- One of two parallel blades that carry 500 A each between a hinge tongue and a contact tongue, both 6 thick.
- Datum: pivot centre; first figure along the blade, second towards the front.
- M6 pivot bolt at (0, 0), with a 25 mm spring washer on the outer face.
- Contact tongue centred at 95 along, its head 25 wide; its front edge is at 16.
- Stop pin, 5.8 diameter, at (22, 0); up to 1.6 kN.
- Two 6 mm rivet pins from the operating lever at (40, 10) and (56, 10); up to 1.8 kN each. Their 7.5 heads finish flush outside.
- Two clips of 3 mm wire press on the outer face at (81.5, −2) and (97.5, −2).
- The blade slides on and off the contact tongue. A fault pushes it sideways with 240 N.
- 15,000 a year, indoors, greased.

500 A at about 3 A/mm² needs some 160 mm², so the blade is 40 × 4 in hard-drawn copper. It is stamped 121 long, from 15.5 behind the pivot to 105.5 ahead of it, so it covers nearly all of the contact tongue.

The inner face is the contact and stays plain. The recesses go outside: 90° countersinks for the pin heads, and seats 3.5 wide and 0.6 deep that keep the clip tips in place. Chamfers of 1 mm on both faces, round the tip and along the last 45 mm or so of both edges, lead the blade onto the tongue.

Beside the countersink a pin bears on 3.25 mm of copper: 1,800 / (6 × 3.25) = 92 MPa, well under the 250 MPa yield. The copper is left bare, because the sliding faces are greased.

CAD program (OpenSCAD, mm):

```openscad
// Blade. The pivot centre lies at PIVOT, (-47.5, 106), not at the origin;
// x runs along the blade, y towards the front, and the outer face is underneath.

$fn = 96;
eps = 0.01;

TONGUE_UP = 47.5;
PIVOT = [-TONGUE_UP, 106];
PIVOT_HOLE = 6.2;
BLADE_W = 40;
BLADE_T = 4;
BLADE_UP = [-63, 58];
BLADE_CORNER = 8;
LEAD_FROM = 14;  // chamfers that lead the blades onto the tongue
LEAD = 1;
PINS = [[-7.5, 116], [8.5, 116]];
PIN_HOLE = 6;
PIN_HEAD = 7.5;
STOP_ARM = 22;
STOP_HOLE = 6;
STOP_AT = PIVOT + [STOP_ARM, 0];
CLIP_UPS = [34, 50];
CLIP_OUT = 132;
CLIP_DEPTH = 28;
SEATS = [for (up = CLIP_UPS) [up, CLIP_OUT - CLIP_DEPTH]];
SEAT_D = 3.5;
SEAT_DEPTH = 0.6;
BLADE_BACK = PIVOT.y - BLADE_W / 2;
BLADE_FRONT = PIVOT.y + BLADE_W / 2;
BLADE_OUTLINE = [
    [BLADE_UP[1], BLADE_BACK],
    [BLADE_UP[1], BLADE_FRONT],
    [BLADE_UP[0] + BLADE_CORNER, BLADE_FRONT],
    [BLADE_UP[0], BLADE_FRONT - BLADE_CORNER],
    [BLADE_UP[0], BLADE_BACK + BLADE_CORNER],
    [BLADE_UP[0] + BLADE_CORNER, BLADE_BACK]
];

sides = [[BLADE_UP[1], BLADE_BACK - LEAD], [BLADE_UP[1], BLADE_FRONT + LEAD]];
tip = [[BLADE_UP[1] + LEAD, PIVOT.y]];

module plate() {
    linear_extrude(BLADE_T, center = true)
        difference() {
            polygon(BLADE_OUTLINE);
            translate(PIVOT) circle(d = PIVOT_HOLE);
            translate(STOP_AT) circle(d = STOP_HOLE);
        }
}

// Slot with 45 degree walls, narrowing downwards from z = 0
module lead_cutter() {
    depth = 1.5 * LEAD;
    hull()
        for (end = [-1, 1])
            translate([end * (BLADE_UP[1] - LEAD_FROM), 0, -depth])
                cylinder(h = depth + eps, r1 = 2 * LEAD - depth, r2 = 2 * LEAD + eps);
}

module leads() {
    for (spot = sides)
        translate([spot.x, spot.y, BLADE_T / 2]) lead_cutter();
    for (spot = tip)
        translate([spot.x, spot.y, BLADE_T / 2]) rotate([0, 0, 90]) lead_cutter();
}

module seat() {
    translate([0, 0, -SEAT_DEPTH])
        cylinder(h = SEAT_DEPTH + eps, d = SEAT_D);
}

// Through hole with a 90 degree countersink at z = 0
module pin_hole() {
    translate([0, 0, -BLADE_T - eps])
        cylinder(h = BLADE_T + 2 * eps, d = PIN_HOLE);
    translate([0, 0, -PIN_HEAD / 2])
        cylinder(h = PIN_HEAD / 2 + eps, r1 = 0, r2 = PIN_HEAD / 2 + eps);
}

module blade() {
    difference() {
        plate();
        leads();
        mirror([0, 0, 1]) leads();

        // seats and pin heads open on the underside
        mirror([0, 0, 1]) {
            for (spot = SEATS)
                translate([spot.x, spot.y, BLADE_T / 2]) seat();
            for (pin = PINS)
                translate([pin.x, pin.y, BLADE_T / 2]) pin_hole();
        }
    }
}

blade();
```
